This block clasps a lift cylinder and carries the wheel frame, which rocks on it by 4 degrees each way. Datum: cylinder axis, at the height of the rocking axis (y).
- The barrel, 149.92 mm in diameter, passes through upright. Its 180 mm shoulder rests on the block, 44.5 mm up.
- Two M12 tie screws pull the block up against it, at x, y = 78, -66 and -78, 66.
- Cross plates face it at y = ±125. Thrust washers of 2 mm go between, with 0.25 mm of float each side.
- A 60 mm trunnion is pressed 35 mm deep into each end, on the axis, with a 36 mm stop pin at x = ±72, equally deep.
- Gear cases stand at x = ±105.

The trunnions carry 123 kN together. With one wheel over a hole, each stop pin takes 128 kN. Mud and water reach it. 60 a year.

The stop pins settle the material. 128 kN on a 36 x 35 mm socket is 102 MPa on average and several times that at the mouth, so I use 42CrMo4. A forging die can't be repaid by 60 a year: the block is flame-cut from plate and ground flat, and its ends and seats are milled.

It is 245.5 mm long, which leaves 2.25 mm at each end for washer and float. Width is limited by rocking: at 200 mm, a corner tilted by 4 degrees reaches 102.9 mm, 2 mm short of the gear case. The height of 89 mm gives the 150 mm bore a long grip on the barrel against tilting.

Behind each trunnion socket 12.7 mm of steel remains before the bore. The tie screws have 38 mm of thread, with the core holes drilled right through.

CAD program (OpenSCAD, mm):

```openscad
// Yoke.

$fn = 180;
eps = 0.01;

BARREL_SEAT = 150;
HEAD_SIZE = 200;
TRUNNION_D = 60;
TRUNNION_SUNK = 35;
TRUNNION_WASHER_T = 2;
END_FLOAT = 0.5;
TRUNNION_GAP = TRUNNION_WASHER_T + END_FLOAT / 2;
ROCK_STOP_X = 72;
ROCK_STOP_D = 36;
CROSS_Y = 150;
CROSS_T = 50;
YOKE_L = 2 * (CROSS_Y - TRUNNION_GAP) - CROSS_T;
YOKE_H = 89;
TIE_D = 12;
TIE_CORE = 10.2;
TIE_DEPTH = 38;
LEAD_IN = 1;

TIES = [[78, -66], [-78, 66]];
ROCK_STOPS = [[-ROCK_STOP_X, 0], [ROCK_STOP_X, 0]];

// Holes that go down from z = 0, with a 45 degree lead-in at the mouth.
module holes(points, d, depth, lead_in = 0) {
    for (p = points)
        translate(p)
            rotate_extrude()
                polygon([
                    [0, -depth],
                    [d / 2, -depth],
                    [d / 2, -lead_in],
                    [d / 2 + lead_in + eps, eps],
                    [0, eps]
                ]);
}

module yoke() {
    difference() {
        cube([HEAD_SIZE, YOKE_L, YOKE_H], center = true);

        translate([0, 0, YOKE_H / 2]) {
            holes([[0, 0]], BARREL_SEAT, YOKE_H + eps, LEAD_IN);
            // Threads, with the core hole right through.
            holes(TIES, TIE_D, TIE_DEPTH);
            holes(TIES, TIE_CORE, YOKE_H + eps);
        }

        for (way = [1, -1])
            translate([0, way * YOKE_L / 2, 0])
                rotate([-way * 90, 0, 0]) {
                    holes([[0, 0]], TRUNNION_D, TRUNNION_SUNK, LEAD_IN);
                    holes(ROCK_STOPS, ROCK_STOP_D, TRUNNION_SUNK, 0.5);
                }
    }
}

yoke();
```
